A driven wheel's hub slides on a keyed 18 mm shaft and has to be drawn tight against a bearing by one central M10 screw, whose low head is 16 mm across and 6 mm high; this part passes the screw's force to the hub. The hub's flat front face is the datum: its bore opens to 19 mm there, the shaft ends 1.5 mm inside, and the tyre's outer face lies 16.5 mm in front. The rim, with a 70 mm bore, must come off over it for a tyre change. It sits in the open on an indoor vehicle, and 300 are wanted per year.

The screw head is smaller than the mouth of the hub's bore, so it cannot clamp the hub itself. A disc has to bridge the gap from a 16 mm head to a 19 mm opening.

It is 42 mm across, which gives a wide ring of contact on the hub and passes easily through the rim's 70 mm bore. It is 4 mm thick. With the 6 mm head on top, the stack stays 6.5 mm behind the tyre's face, safe from kerbs and walls.

Tightening loads the disc in bending and shear far more than driving does, so it is C45 steel and not aluminium. The hole is 11 mm.

It is turned from bar. A 1 mm chamfer takes the sharp edge off the visible side, and tumbling then blackening finishes it.

CAD program (CadQuery, mm):

```python
"""Centre cap. z = 0 is its visible face; the face at z = CAP_T lies on the hub."""

import cadquery as cq

CLEARANCE = {2.5: 2.7, 3: 3.4, 4: 4.5, 5: 5.5, 6: 6.6, 10: 11}
END_SCREW = 10
CAP_D, CAP_T, CAP_EDGE = 42, 4, 1

cap = (
    cq.Workplane("XY")
    .circle(CAP_D / 2)
    .extrude(CAP_T)
    .faces("<Z")
    .chamfer(CAP_EDGE)
    .faces(">Z")
    .workplane()
    .hole(CLEARANCE[END_SCREW])
)

result = cap
```
